On a leg brace the shin cuff slides up and down on a short ball rail, and this part covers that slide so that trousers and fingers stay out of it. Take as datum the middle between two M3 threads, 20 mm apart along the flat link that carries the rail, on the link's outer face: the link is 16 mm wide from 10 mm above the datum downward and widens to 36 mm at 16 mm above. The link is 5 mm thick. Behind it run two carriages 20 mm wide, which together reach from 19 mm below the datum to 39 mm above it and move 8 mm each way with the cuff, whose outer surface lies 14.2 mm behind the datum face. A 4 mm pin runs back from the link into a slot in the cuff, 20 mm above the datum and 14 mm to one side, which differs between the legs. The part meets knocks, sweat and rain but no working load; it may stand up to 5 mm proud of the link, and 200 are needed a year.

With no working load and 200 a year, a light printed shell is enough. It is sintered in PA12, outer face down, because that side comes out smoothest.

A round cup of 52 mm surrounds the middle of the slide. Its wall is 1.5 mm and its face 2 mm, the latter to take the countersunk heads of two M3 screws. So it stands only 2 mm proud of the link, with a 1.5 mm rounded edge that doesn't catch on cloth.

The wall reaches 13.2 mm back and stops 1 mm short of the cuff, which can slide past without rubbing. Below the middle the wall is cut away over 21 mm, leaving the 20 mm carriages 0.5 mm a side through their whole travel. Above it the cut is 37 mm wide, for the 36 mm link, and it clears the pin too.

A round cup alone doesn't keep trousers and fingers out. Its side walls end 18 mm above the datum, but the upper carriage reaches 39 mm, and 47 mm at the end of its travel, so beside it a gap 9.2 mm high between link and cuff stays open to cloth and small fingertips. So the wall runs on up both edges of the link to 48 mm above the datum, 1.5 mm thick, 18.5 mm from the middle line and as deep as the rest. A knock from the side presses it onto the link's edge, 0.5 mm away, and its upper corners are rounded so that cloth slides off.

That still leaves the top end open, 8.5 mm wide on each side of the carriage, and the cup can't close it, as a wall behind the link couldn't pass the link when the cup is put on. So the link's designer is asked for a foam block 36 mm wide, 8.5 mm high and 6 mm long, glued across the link's back from 48 mm above the datum upward, where the carriage doesn't reach it.

Toward the leg the slide is open too, as the cuff's metal ends 35 mm above the datum, and 27 mm at the bottom of its travel. The designer of the cuff's foam liner, which ends at 39 mm, is asked to run it up to 58 mm, 40 mm wide behind the link, and to make it 3.5 mm thicker toward the link above the metal. At the bottom of its travel it then reaches 50 mm, 2 mm past the block's lower edge. The thicker foam lies 14.2 mm behind the datum face instead of 17.7 mm, level with the metal, so the slit between it and the cup's walls is 1 mm and not 4.5 mm. The block reaches 5 + 8.5 = 13.5 mm, which leaves 0.7 mm between block and liner. Without block and longer liner, cloth and fingertips can still get in from above and from the leg's side.

A shallow ring groove of 32 mm marks the face.

The model, in CadQuery:

```python
"""Shin cap. Y points up the link and Z outward from the leg; the brief's datum lies at (0, -106, -6)."""

import cadquery as cq

CLEAR = {2: 2.2, 2.5: 2.9, 3: 3.4, 4: 4.5, 5: 5.5}
SINK = 2.24  # ISO 10642 head, in diameters
WALL = 1.5  # printed covers
PANEL_SEAM = 1
PANEL_SEAM_DEPTH = 0.3
ARM_Z = -1
ARM_T = 5
ARM_W = 36
RAIL_BED = 0.8
CARRIAGE_W = 20
CARRIAGE_H = 10
SHANK_Z = ARM_Z - 2 * ARM_T
RAIL_Z = SHANK_Z + RAIL_BED
BOSS_Y, BOSS_D, BOSS_T, BOSS_RING = -106, 52, 2, 32
BOSS_SCREWS = [(0, BOSS_Y - 10), (0, BOSS_Y + 10)]
BOSS_REACH = 48  # from the datum to the walls' upper end, past the upper carriage's travel


def slab(width, y0, y1, z0, z1):
    return cq.Workplane("XY", origin=(0, y0, z0)).box(width, y1 - y0, z1 - z0, centered=(True, False, False))


face, rim = SHANK_Z + ARM_T, RAIL_Z - CARRIAGE_H + 1
base = cq.Workplane("XY", origin=(0, BOSS_Y, rim))

cap = base.circle(BOSS_D / 2).extrude(face + BOSS_T - rim).faces(">Z").edges().fillet(1.5)
# the cut for the link leaves a wall of it along each edge
cap = cap.union(slab(ARM_W + 1 + 2 * WALL, BOSS_Y, BOSS_Y + BOSS_REACH, rim, face).edges("|Z").fillet(1))
cap = cap.cut(base.circle(BOSS_D / 2 - WALL).extrude(face - rim, combine=False))

# the ring round its middle
ring = (
    cq.Workplane("XY", origin=(0, BOSS_Y, face + BOSS_T))
    .circle(BOSS_RING / 2)
    .circle(BOSS_RING / 2 - PANEL_SEAM)
    .extrude(-2 * PANEL_SEAM_DEPTH)
)
cap = (
    cap.cut(ring)
    .cut(slab(CARRIAGE_W + 1, BOSS_Y - BOSS_D, BOSS_Y, rim, face))
    .cut(slab(ARM_W + 1, BOSS_Y, BOSS_Y + BOSS_D, rim, face))
)

cap = (
    cap.copyWorkplane(cq.Workplane("XY", origin=(0, 0, face + BOSS_T)))
    .pushPoints(BOSS_SCREWS)
    .cskHole(CLEAR[3], 3 * SINK, 90)
)

result = cap
```
